A three-phase inverter's common-mode choke has a ring core of brittle metal ribbon. Two identical halves, closed round it and glued rim to rim, keep the winding's pull off the ribbon. Design one half.

- Core: 45 outside, 30 bore, 15 high.
- Over the closed case go four windings of five turns each, in one layer, of stiff copper wire 2.8 thick. They are hooked through by hand and pulled tight.
- At the bore, neighbouring windings must stay 4 apart, and each turn needs 0.1 or more beside the bare wire for its enamel.
- Two crossed insulating barriers, 27.3 long, pass through the cased ring's eye.
- The wires carry 29 A at 400 V between phases, in a sealed room; allow 90 °C at the choke. The material must put itself out after a flame.
- 40,000 a year.

Everything has to pass through the eye, so the wall there decides the design. With 0.2 play round the core and a 1 mm wall, the bore is 27.6, and the 27.3 barriers go in. Twenty wires then lie on a circle of 27.6 - 2.8 = 24.8. Its 78 mm, less four gaps of 4, leaves 3.1 mm a turn for 2.8 wire. A 2 mm wall would leave 2.78, and the last turn would not fit.

The half is an open ring trough, 47.4 outside and 8.7 high, with 7.7 inside. Two of them, rim to rim, enclose the core's 15 with a play of 0.4 in height. Troughs of 7.5 would leave none: a core slightly taller than 15 would hold the rims apart, and the winding would then press on the ribbon. The closed case is 17.4 high. Barriers that rise 17 through its eye would end 0.4 below its top, so their designer is asked to make them 0.4 taller. The glue has to close the seam all round: the ribbon conducts, and through an open seam the way from one winding over the core to the next would be 2 x 1.2 = 2.4, not 4. The edges that the wire bends over have a 1.6 radius, so that it neither kinks nor cuts its enamel.

PA6 of grade V0 is tough enough for hard pulling at 0.92 mm and puts itself out. That is what the sides keep of their 1 mm, as the walls lean by 0.08, so the half leaves a plain open-and-shut mould, and one mould makes both halves.

The part in OpenSCAD (millimetres):

```openscad
// AC filter case.

$fn = 180;

AC_RING = [45, 30];
RING_H = 15;
CASE_T = 1;
CASE_PLAY = 0.2;
CASE_R = 1.6;
TROUGH_H = RING_H / 2 + CASE_PLAY;  // so that the rims meet before the core is pressed
CASE_H = TROUGH_H + CASE_T;

outer = AC_RING[0] / 2 + CASE_PLAY;
inner = AC_RING[1] / 2 - CASE_PLAY;
lean = 0.08;

eps = 0.01;
arc_steps = 16;

function unit(v) = v / norm(v);

// The arc of radius r that rounds corner p between its neighbours a and b.
function fillet(a, p, b, r) =
    let (
        u = unit(a - p),
        v = unit(b - p),
        half = acos(u * v) / 2,
        centre = p + unit(u + v) * r / sin(half),
        first = p + u * r / tan(half) - centre,
        start = atan2(first[1], first[0]),
        sweep = -sign(cross(u, v)) * (180 - 2 * half)
    )
    [for (i = [0 : arc_steps])
        centre + r * [cos(start + sweep * i / arc_steps), sin(start + sweep * i / arc_steps)]];

// A body of revolution about Z through the corners [radius, z]; a third size rounds a corner.
module turned(profile) {
    n = len(profile);
    corners = [for (corner = profile) [corner[0], corner[1]]];
    rotate_extrude()
        polygon([
            for (i = [0 : n - 1])
                each len(profile[i]) > 2
                    ? fillet(corners[(i + n - 1) % n], corners[i], corners[(i + 1) % n], profile[i][2])
                    : [corners[i]]
        ]);
}

difference() {
    turned([
        [outer + CASE_T, 0],
        [outer + CASE_T - lean, CASE_H, CASE_R],
        [inner - CASE_T + lean, CASE_H, CASE_R],
        [inner - CASE_T, 0]
    ]);
    turned([
        [inner - lean, -eps],
        [inner, TROUGH_H, CASE_PLAY],
        [outer, TROUGH_H, CASE_PLAY],
        [outer + lean, -eps]
    ]);
}
```
